A drain spout pokes out through a slot in the back of our scrubbing robot. Cover it, so that nobody knocks it and no splash gets into the slot, but leave it open from below: the dock's chute slides in there, up to 140 mm over the floor.

Heights are from the floor, depths from the shell's outer face at 150 mm up, sides from the centre line. The spout is 19 mm thick and reaches 15 mm out at its rearmost point, 156 mm up. The slot is open at the bottom and ends 196 mm up, where it is 23 mm wide. The shell is ABS, 4 mm thick, crowned to 2 m and leaning forward by 2.7°. It has two 4 mm holes, 18.5 mm to each side and 186 mm up, reached only from inside.

A water fitting starts 57 mm to the left, and the charging contacts 235 mm up. Expect knocks from trolleys. 2,000 a year.

A small hood, closed on top, behind and at the sides, and open below for the chute. It is moulded in ABS, like the shell it sits on, with walls of about 2 mm: 1.8 to 1.9 mm in the sloping roof, up to 2.4 mm at the sides.

Its back wall stands 18.5 mm out, which leaves just under 2 mm between the spout's edge and the inside. At the shell it is about 62 mm wide and reaches 212 mm up, 16 mm past the end of the slot. The lower edge stays about 141 mm up, clear of the chute.

The roof falls by 13 mm over 21 mm toward the rear, so water runs off and not into the joint. The outer edges are rounded to 2.5 mm for the knocks.

With access only from inside, two bosses reach forward to the shell and take thread-forming screws through its holes. No screw shows outside. The rim is cut to the shell's crown and lean, so the gap is under 0.1 mm as drawn. The tolerances of the two mouldings can add a few tenths, and the screws can't close that, as the bosses meet the shell too. Water running down the shell could then creep in above the slot. So the rim needs a bead of neutral-cure silicone, along the roof and down both sides, before the cover is screwed on.

The model, in CadQuery:

```python
"""Drain cover. The origin is on the floor under the robot's middle, and the rear is toward -y: the shell's outer face, 150 mm up, lies at y = -281.5."""

import math
import cadquery as cq

SHEET = 2.28
PAN_T = 2.66
PAN_Z = 124
PAN_TOP = PAN_Z + PAN_T
POST = 221.5
TRAY_Z = PAN_TOP + POST
TRAY_TOP = TRAY_Z + SHEET
CEILING = TRAY_TOP + POST
END_CROWN, SIDE_CROWN = 2000, 12000
SHELL_WALL = 4
SHELL_Z, SHELL_TOP = 140, CEILING + SHELL_WALL
SHELL_HALVES = (260, 257.4, 254.7, 252, 249.2, 246.4, 243.4, 239.8, 232.5)
LONGER = 22  # half length over half width
SHELL_ROWS = tuple((SHELL_Z + (SHELL_TOP - SHELL_Z) * k / 8, half, half + LONGER, 80) for k, half in enumerate(SHELL_HALVES))
COVER_W, COVER_Y, COVER_TOP, COVER_LAND = 53, -300, 199, 30.8
COVER_SCREWS = ((-18.5, 186), (18.5, 186))


def plan(z, half_w, half_l, r):
    """The body's plan: crowned ends and sides between four round corners."""
    x = half_w - r
    for _ in range(6):
        y = half_l - END_CROWN + math.sqrt((END_CROWN - r) ** 2 - x * x)
        x = half_w - SIDE_CROWN + math.sqrt((SIDE_CROWN - r) ** 2 - y * y)
    centre = cq.Vector(x, y)
    side, end = (centre + (centre - hub).normalized() * r for hub in (cq.Vector(half_w - SIDE_CROWN, 0), cq.Vector(0, half_l - END_CROWN)))
    quarter = [side, centre + cq.Vector(1, 1).normalized() * r, end]
    half = [*quarter, cq.Vector(0, half_l), *[cq.Vector(-p.x, p.y) for p in quarter[::-1]], cq.Vector(-half_w, 0)]
    points = [(p.x, p.y) for p in [*half, *[p * -1 for p in half], side]]
    sketch = cq.Workplane("XY", origin=(0, 0, z)).moveTo(*points[0])
    for k in range(0, 16, 2):
        sketch = sketch.threePointArc(points[k + 1], points[k + 2])
    return sketch.wire().val()


def body(rows):
    """The solid through rows of the plan, with a smooth skin."""
    return cq.Workplane(obj=cq.Solid.makeLoft([plan(*row) for row in rows]))


def cover_body(wall):
    def section(y, half, top, low):
        w, h, r = half - wall, top - wall, 5 - wall
        return (
            cq.Workplane("XZ", origin=(0, y, 0))
            .moveTo(-w, low)
            .lineTo(w, low)
            .lineTo(w, h - r)
            .tangentArcPoint((-r, r))
            .lineTo(r - w, h)
            .tangentArcPoint((-r, -r))
            .close()
            .val()
        )

    outer = section(COVER_Y + wall, COVER_W / 2, COVER_TOP + wall / 2, SHELL_Z + 1 - 3 * wall)
    inner = section(-272, COVER_W / 2 + 6, COVER_TOP + 17, SHELL_Z + 0.3 - 3 * wall)
    part = cq.Workplane(obj=cq.Solid.makeLoft([outer, inner], True))
    if not wall:
        part = part.faces("<Y").edges("not <Z").fillet(2.5)
    return part


def cones(d, to, start, end):
    """Cones along y at the cover's screws, from one diameter to the other."""
    way = cq.Vector(0, end - start, 0)
    return [cq.Solid.makeCone(d / 2, to / 2, way.Length, cq.Vector(x, start, z), way) for x, z in COVER_SCREWS]


part = cover_body(0).cut(cover_body(2))
for post in cones(7.6, 7, COVER_Y + 1, -272):
    part = part.union(cq.Workplane(obj=post))
for hole in cones(3, 2.5, -272, COVER_Y + 2):
    part = part.cut(cq.Workplane(obj=hole))
part = part.cut(body(SHELL_ROWS).translate((0, -0.08, 0)))

# a flat for the gate
land = (
    cq.Workplane("XY")
    .box(2 * COVER_LAND, 1 - COVER_Y, SHELL_TOP, centered=(True, False, False))
    .translate((0, COVER_Y - 1, 0))
)

result = part.intersect(land)
```
